This is the left wall of a toy excavator's cab and of the lower housing behind it, and it should read as a cab with door and window. From the chassis' nose (x) and the deck's top (z), in mm, the deck has slots for it at x 42 and 96; the roof lies at z 46 with a slot at x 54.5, and the housing's lid at z 24.5 with a slot at x 95.5. Four panels 2.5 thick end against it with 9 mm tabs: upright ones centred at (29.5, 9), (76, 35) and (109, 12), and a screen at (31.8, 31.3) that leans back 11°. A child leaning on the roof's edge puts up to 110 N on it, the lid can pull up with 10 N, and roof and lid must come off; 20,000 a year.

Its outline follows the panels that it closes: upright to z 19.5, then leaning back 11° with the screen up to the roof, and stepping down to the lid behind x 79.5. It is laser-cut from 2.5 mm plywood, and the same machine engraves door, window, handle, lock and seam as lines 0.4 mm wide and 0.3 mm deep.

The long lower edge stands on the deck, so the 110 N goes down through the edge and not through the tabs. Two tabs below and two above have slits for 2 mm screws, which hold the lid's 10 N and let lid and roof come off.

The four panels need no screws. Their tabs sit in slots 0.25 mm oversize, and this wall shuts them in. The upright slots lie close to the edges, with 2.1 mm of wood outside them.

The model, in CadQuery:

```python
"""Left cab side, drawn flat with its engraved outer face up.

x runs from the chassis' nose; y is the height above the ground, with the deck's top at 48.5.
"""

from math import cos, radians, sin, tan
import cadquery as cq

SHEET = 2.5  # basswood model plywood
PLAY = 0.25  # a slot over its tab
TAB = 9
TAB_SHORT = 0.3  # a tab ends under the face, so that the screw's head clamps the slotted plate
LEAD_IN = 0.4
SLIT_W, SLIT_DEPTH = 1.3, 5.7  # the screw bites in the slit's cheeks
WEB = 2.5  # from the lower edge up to the seam's foot
LINE_W, LINE_DEPTH = 0.4, 0.3  # engraved lines
DECK_Z = 46
DECK_TOP = DECK_Z + SHEET
CAB_FRONT, CAB_BACK, HOOD_BACK = 26, 79.5, 112.5
CAB_KINK_Z, CAB_TOP, HOOD_TOP = 68, 94.5, 73
SCREEN_LEAN = 11
SCREEN_TAB = 12
PANEL_INSET = 3.5
FRONT_TAB_Z, BACK_TAB_Z, HOOD_TAB_Z = 57.5, 83.5, 60.5
CAB_TABS = (42, 96)
ROOF_TAB = 54.5
CONTROL_X = 95.5
DOOR = ((36, 54), (62, 54), (70.5, 63), (70.5, 89), (40, 89), (36, 68))
WINDOW = ((39.5, 69), (68, 69), (68, 86.5), (43, 86.5))
HANDLE_AT, HANDLE_SIZE, LOCK_AT, LOCK_R = (65, 65), (6, 4), (61, 58.3), 3
DOOR_R = 1.2


def toward(angle):
    return cq.Vector(cos(radians(angle)), sin(radians(angle)), 0)


FRONT_X, BACK_X, HOOD_X = CAB_FRONT + PANEL_INSET, CAB_BACK - PANEL_INSET, HOOD_BACK - PANEL_INSET
SCREEN_FOOT, SCREEN_ANGLE = cq.Vector(FRONT_X, CAB_KINK_Z, 0), 90 - SCREEN_LEAN


def turned(point, angle):
    """A workplane on the plate's back, at point, with its x toward angle."""
    return cq.Workplane(cq.Plane(origin=point, xDir=toward(angle), normal=(0, 0, 1)))


def add_tab(plate, point, angle):
    """A tab that stands on the edge at point and points toward angle, slit for its screw."""
    high, half = SHEET - TAB_SHORT, TAB / 2
    tab = (
        turned(point, angle)
        .polyline([(0, -half), (high - LEAD_IN, -half), (high, LEAD_IN - half), (high, half - LEAD_IN), (high - LEAD_IN, half), (0, half)])
        .close()
        .extrude(SHEET)
    )
    slit = turned(point, angle).center(SHEET, 0).slot2D(2 * SLIT_DEPTH, SLIT_W).extrude(SHEET)
    return plate.union(tab).cut(slit)


def slot(point, angle):
    return turned(point, angle).rect(TAB + PLAY, SHEET + PLAY).extrude(SHEET)


def frame_groove(corners):
    """An engraved line around a frame with rounded corners."""
    frame = cq.Wire.makePolygon([(x, y, SHEET) for x, y in corners], close=True)
    frame = frame.fillet2D(DOOR_R, frame.Vertices())
    outer = frame.offset2D(LINE_W / 2)[0]
    inner = frame.offset2D(-LINE_W / 2)[0]
    return cq.Workplane(obj=cq.Solid.extrudeLinear(outer, [inner], cq.Vector(0, 0, -LINE_DEPTH)))


brow = CAB_FRONT + (CAB_TOP - CAB_KINK_Z) * tan(radians(SCREEN_LEAN))
side = (
    cq.Workplane("XY")
    .polyline([(CAB_FRONT, DECK_TOP), (HOOD_BACK, DECK_TOP), (HOOD_BACK, HOOD_TOP), (CAB_BACK, HOOD_TOP), (CAB_BACK, CAB_TOP), (brow, CAB_TOP), (CAB_FRONT, CAB_KINK_Z)])
    .close()
    .extrude(SHEET)
)

for x in CAB_TABS:
    side = add_tab(side, (x, DECK_TOP, 0), -90)
for x, y in ((ROOF_TAB, CAB_TOP), (CONTROL_X, HOOD_TOP)):
    side = add_tab(side, (x, y, 0), 90)

for x, y in ((FRONT_X, FRONT_TAB_Z), (BACK_X, BACK_TAB_Z), (HOOD_X, HOOD_TAB_Z)):
    side = side.cut(slot((x, y, 0), 90))
side = side.cut(slot(SCREEN_FOOT + toward(SCREEN_ANGLE) * SCREEN_TAB, SCREEN_ANGLE))

# Door, window, handle, lock, and the seam between cab and housing.
(handle_x, handle_y), (handle_w, handle_h) = HANDLE_AT, HANDLE_SIZE
handle = [(handle_x + i * handle_w / 2, handle_y + j * handle_h / 2) for i, j in ((-1, -1), (1, -1), (1, 1), (-1, 1))]
for corners in (DOOR, WINDOW, handle):
    side = side.cut(frame_groove(corners))

top = cq.Workplane("XY", origin=(0, 0, SHEET))
lock = top.center(*LOCK_AT).circle(LOCK_R + LINE_W / 2).circle(LOCK_R - LINE_W / 2).extrude(-LINE_DEPTH)
seam_foot, seam_head = DECK_TOP + WEB, HOOD_TOP - LINE_W
seam = (
    cq.Workplane("XY", origin=(CAB_BACK, (seam_foot + seam_head) / 2, SHEET))
    .rect(LINE_W, seam_head - seam_foot)
    .extrude(-LINE_DEPTH)
)
side = side.cut(lock).cut(seam)

result = side
```
